- Two of these per idler carry a mower's rubber track round its rear end; 240 are needed a year.
- Belt: its inner face runs 125 mm from the axis. Its guide lugs reach 32 mm out from the belt's middle.
- Hub: shoulder 40 mm from the belt's middle, 140 mm in diameter, with a 59.9 mm spigot outside it. Six M8 threads on a 116 mm circle.
- The bolts come with steel sleeves of 13 mm outside diameter, cut to length.
- A fixed bracket stands 70 mm from the belt's middle.
- Load on each disc: 1.9 kN from belt pull and weight together, turning at walking speed.
- Wet grass, grit and frost, with no lubrication.

The disc rolls against wet, gritty rubber and needs no great strength. Acetal doesn't rust, takes up little water and sheds mud. It is milled from 20 mm plate: the outline and seven holes need no tool of their own.

At 20 mm thick it fills 40 to 60 mm from the belt's middle. That keeps it 8 mm from the guide lugs and leaves 10 mm to the bracket for bolt heads.

A 60 mm bore centres it on the spigot. The load presses there with 1,900 / (60 x 20) = 1.6 MPa, which acetal bears for years.

Acetal would creep under a tight bolt, and the bolt would come loose. So the six holes are 13 mm, and the steel sleeves in them carry the clamp while the disc is only held. The rim is a plain cylinder of 125 mm radius, since the guide lugs do the steering.

The part in CadQuery (millimetres):

```python
"""Idler disc. The axis is z; z = 0 is the face on the hub's shoulder, 40 mm from the belt's middle, and z points away from the belt's middle."""

import math
import cadquery as cq

IDLER_R = 125
DISC_T = 20
WHEEL_PCD = 116
WHEEL_BOSS = 60
DISC_SLEEVE = (13, 8.4, DISC_T)  # the discs' bolts clamp through these


def polar(r, angle, centre=(0, 0)):
    return centre[0] + r * math.cos(math.radians(angle)), centre[1] + r * math.sin(math.radians(angle))


def wheel_bolts(first=30):
    return [polar(WHEEL_PCD / 2, first + 60 * k) for k in range(6)]


radius = IDLER_R
bore = WHEEL_BOSS

disc = (
    cq.Workplane("XY")
    .circle(radius)
    .circle(bore / 2)
    .pushPoints(wheel_bolts())
    .circle(DISC_SLEEVE[0] / 2)
    .extrude(DISC_T)
)

result = disc
```
